Air and signals for a robot's gripper leave the wrist housing here. The panel closes an opening of 48 × 160 mm in a milled seat of 70 × 226, which has four M6 threads at 42 × 198. It carries one round 8-pin socket (34 mm cut-out, four M4 on a 35 mm square, 45 mm flange), a capped 12 mm way for a later bus cable with the same flange and screws, and five G3/8 air ports whose fittings have 22 mm hexagons. Hoses tug at it all day in brick dust, and the housing must stay IP54. 300 a year.

Socket, cable way and ports have to fall inside a 48 mm wide opening, so the layout comes first. The cable way and the socket sit one above the other, 48 mm apart, which leaves 3 mm between their flanges. The ports follow below in rows of two, two and one. They are 28 mm apart across, because a 22 mm hexagon measures 25.4 over its corners.

I want the fittings screwed straight into the panel, without nuts that nobody can reach behind it. That sets the thickness: 8 mm of S235 gives 8 / 1.337 = 6 turns of G3/8, and it stays flat on its gasket when a hose pulls.

The blank is 64 × 220 mm, laser cut with the holes for socket and cable way. The G3/8 and M4 threads are drilled and tapped in a jig, and the panel is painted.

CAD program (CadQuery, mm):

```python
"""Wrist panel."""

import cadquery as cq

AIR_THREAD = 16.66
CLEARANCE = {6: 6.6}


def corners(w, h):
    return [(x * w / 2, y * h / 2) for x, y in ((-1, -1), (1, -1), (1, 1), (-1, 1))]


WRIST_PANEL = (64, 220)


def cover_screws(size):
    return corners(size[0] - 22, size[1] - 22)


SOCKET_SCREWS = corners(35, 35)  # of a size 24 round socket, or its blanking cap
WRIST_TUBE = (0, 68)
TUBE_BORE = 12
WRIST_SOCKET, SOCKET_BORE = (0, 20), 34
WRIST_PORTS, WRIST_PANEL_THICK = [(-14, -20), (14, -20), (-14, -46), (14, -46), (0, -68)], 8

result = (
    cq.Workplane("XY")
    .rect(*WRIST_PANEL)
    .extrude(WRIST_PANEL_THICK)
    .edges("|Z")
    .fillet(14)
    .faces(">Z")
    .workplane(origin=(0, 0, WRIST_PANEL_THICK))
    .pushPoints([WRIST_SOCKET])
    .hole(SOCKET_BORE)
    .pushPoints([WRIST_TUBE])
    .hole(TUBE_BORE)
    .pushPoints(cover_screws(WRIST_PANEL))
    .hole(CLEARANCE[6])
    .pushPoints(WRIST_PORTS)
    .hole(AIR_THREAD)
    .pushPoints([(x + dx, y + dy) for x, y in (WRIST_SOCKET, WRIST_TUBE) for dx, dy in SOCKET_SCREWS])
    .hole(4)
)
```
